- Rear cover of an oil-filled thruster motor; two a year.
- The case is 136 mm outside. Its open end has a 116 mm bore and four M4 threads on a 127 mm circle. Datum: that end face.
- The cap holds the shaft's rear ball bearing, 25 x 47 x 12 mm, lying from 0 to 12 mm inside the case. It takes 460 N of thrust toward the cap.
- The windings begin 17.5 mm inside.
- From outside it takes a 3/4-16 UNF power connector with a 16 mm thread and a 34 mm sleeve, an M6 oil fitting, an M6 bleed screw, and an anode, 24 mm across, on a 10 mm M8 stud.
- Oil stays 0.3 bar above the sea, at any depth to 2,500 m. The motor is filled under vacuum, with this end up.

With oil inside, the cap sees only 0.3 bar: 0.03 x π/4 x 116² = 320 N. With the thrust that makes 780 N on four M4 screws. So depth does not set its thickness; the threads do. The flange is 16 mm and the spigot 12, which gives the connector 28 mm to screw into.

6061-T6, turned and hard anodised, with the bearing's seat and the anode's thread masked: the coat would tighten the one and insulate the other. The spigot carries one 2.5 mm O-ring and ends 5.5 mm short of the windings. The bearing's seat is bored to 46.98 mm for a light press. A 41 mm recess, 3 mm deep, leaves a shoulder for the outer ring and keeps the inner one free.

The connector sits 42 mm off centre, between the bearing's seat and the O-ring groove. Anode, oil inlet and bleed share a 32 mm radius. Both oil holes go right through, but they open at the spigot's end, and with the cap uppermost the bearing and its recess lie up to 15 mm higher. Air there can't leave by the bleed, so the vacuum must draw it out before the oil enters.

CAD program (build123d, mm):

```python
"""Main motor cap."""

import math
from build123d import *

DOWN = (Align.CENTER, Align.CENTER, Align.MAX)
PORT_THREAD, POWER_THREAD, TRUNK_THREAD = 12.7, 19.05, 25.4  # 1/2-20 UNF, 3/4-16 UNF and 1-14 UNS, for subsea bulkhead connectors
PITCH = {3: 0.5, 4: 0.7, 5: 0.8, 6: 1, 8: 1.25, 10: 1.5, 12: 1.75, PORT_THREAD: 25.4 / 20, 16: 2, POWER_THREAD: 25.4 / 16, 20: 2.5, TRUNK_THREAD: 25.4 / 14}
CLEAR = {3: 3.4, 4: 4.5, 5: 5.5, 6: 6.6, 8: 9, 10: 11, 12: 13, 16: 17, 20: 21}
CORE = {3: 2.5, 4: 3.3, 5: 4.2, 6: 5, 8: 6.8, 10: 8.5, 12: 10.2, PORT_THREAD: 11.5, 16: 14, POWER_THREAD: 17.5, TRUNK_THREAD: 23.5}
CONNECTOR_THREAD_L = 16
OIL_THREAD = 6
MAIN = dict(od=136, stator=115, stack=75, over=6.5, gap_d=87, bore=72, rim=2.8, slots=24, poles=28, prop=280, hub=66, pitch=240, port=POWER_THREAD, port_r=42)
MOTOR_CAP_T = 16
MOTOR_PORT_R = 32
CAP_SEAT = 46.98


def outline(points, plane=Plane.XY):
    """A polygon; a third number rounds that corner."""
    with BuildSketch() as sketch:
        Polygon(*[p[:2] for p in points], align=None)
        for u, v, radius in (p for p in points if len(p) > 2):
            fillet(sketch.vertices().sort_by_distance((u, v))[0], radius)
    return plane * sketch.sketch


def half_section(points):
    """Half the section of a round piece, from (diameter, z); a third number chamfers that corner."""
    corners = []
    for k, (d, z, *edge) in enumerate(points):
        here = Vector(d / 2, z)
        beside = [Vector(p[0] / 2, p[1]) for p in (points[k - 1], points[(k + 1) % len(points)])]
        corners += [here + (other - here).normalized() * edge[0] for other in beside] if edge else [here]
    return outline([(c.X, c.Y) for c in corners], Plane.XZ)


def ring_groove(d, z, cord, backup=0):
    """The corners of an O-ring groove about z in a spigot for the bore d, rising along z: 20% squeeze, 75% fill, and room above for a back-up ring of that thickness."""
    half, root = round(0.66 * cord, 1), d - 1.6 * cord
    return [(d - 0.1, z - half), (root, z - half), (root, z + half + backup), (d - 0.1, z + half + backup)]


def sink(d, depth):
    """A hole down from each of the current locations."""
    Cylinder(d / 2, depth, align=DOWN, mode=Mode.SUBTRACT)


def tap(d, depth):
    """A blind tapped hole, drilled three pitches deeper."""
    sink(d, depth)
    sink(CORE[d], depth + math.ceil(3 * PITCH[d]))


def oil_ports(radius, turn, through):
    """One for the hose and one for the bleed screw, down from the current location."""
    with PolarLocations(radius, 2, turn):
        sink(OIL_THREAD, 12)
        sink(CORE[OIL_THREAD], through)


size = MAIN

od, d = size["od"], size["stator"] + 1
with BuildPart() as cap:
    revolve(half_section([(0, -MOTOR_CAP_T), (od, -MOTOR_CAP_T, 0.8), (od, 0, 0.5), (d - 0.1, 0), *ring_groove(d, 6, 2.5), (d - 0.1, 12, 1), (CAP_SEAT, 12, 0.6), (CAP_SEAT, 0), (41, 0), (41, -3), (0, -3)]), Axis.Z)
    with Locations(Pos(0, 0, -MOTOR_CAP_T) * Rot(180, 0, 0)):
        with PolarLocations((od - 9) / 2, 4, 45):
            sink(CLEAR[4], MOTOR_CAP_T)
        with Locations((size["port_r"], 0)):
            sink(size["port"], CONNECTOR_THREAD_L + 3)
            sink(CORE[size["port"]], MOTOR_CAP_T + 12)
        with Locations((-MOTOR_PORT_R, 0)):
            tap(8, 12)  # for the anode
        oil_ports(MOTOR_PORT_R, 90, MOTOR_CAP_T + 12)

result = cap.part
```
